Design the driving half of a tiny shaft coupling for a model outboard, one a year. It goes on a motor's plain 1 mm steel shaft and turns a separate propeller shaft.

Datum is the free end of the motor's shaft. The motor's boss begins 3 mm behind it and must not be touched. The driven half is 3.4 mm across, with two claws either side of a 2.2 mm slot, and the claws reach up to 1.5 mm back past the datum. The propeller shaft's own end pushes on the motor shaft's end, so nothing may stand beyond the datum. Everything turns in a 4 mm bore.

The two shafts can be out of line by up to 0.1 mm, and the motor's bearings must not be forced. Torque is 0.38 mN m, or 1 mN m if the current limit fails. The halves are joined blind, by pushing them together. It runs in a greased, dry space.

Two flats in a slot pass torque without tying the shafts together, and they find each other when the propeller is turned by hand. The flats are 1.8 mm apart, so each side has 0.2 mm in the 2.2 mm slot, twice the misalignment expected. The cost is some backlash, which a propeller does not notice.

The flats run 1.7 mm back, 0.2 mm further than the claws reach, so the claws never touch bottom. The body is 3.4 mm across, with 0.3 mm all round in its bore. Its length of 2.6 mm leaves 0.4 mm to the motor's boss when its end is flush with the shaft's.

There is no room for a set screw, so the 1.05 mm bore is bonded to the shaft. At 1 mN m the bond sees about 0.25 MPa, and heat releases it. Brass machines cleanly at this size: the bore is drilled and the flats milled on the end of a rod, before the piece is cut off.

The part in CadQuery (millimetres):

```python
"""Coupling. The driving half of the dog coupling, on the motor's shaft: two flats at z = 0"""

import cadquery as cq

MOTOR_SHAFT = 1
COUPLING_D, COUPLING_L, COUPLING_FLATS, FLATS_L = 3.4, 2.6, 1.8, 1.7
BORE_PLAY = 0.05
SIDES = (-1, 1)  # the two flats, toward -y and +y

flats = (
    cq.Workplane("XY")
    .pushPoints([(0, side * (COUPLING_FLATS + COUPLING_D) / 2) for side in SIDES])
    .rect(COUPLING_D, COUPLING_D)
    .extrude(FLATS_L)
)

result = (
    cq.Workplane("XY")
    .circle(COUPLING_D / 2)
    .extrude(COUPLING_L)
    .cut(flats)
    .faces(">Z")
    .workplane(origin=(0, 0, COUPLING_L))
    .hole(MOTOR_SHAFT + BORE_PLAY)
)
```
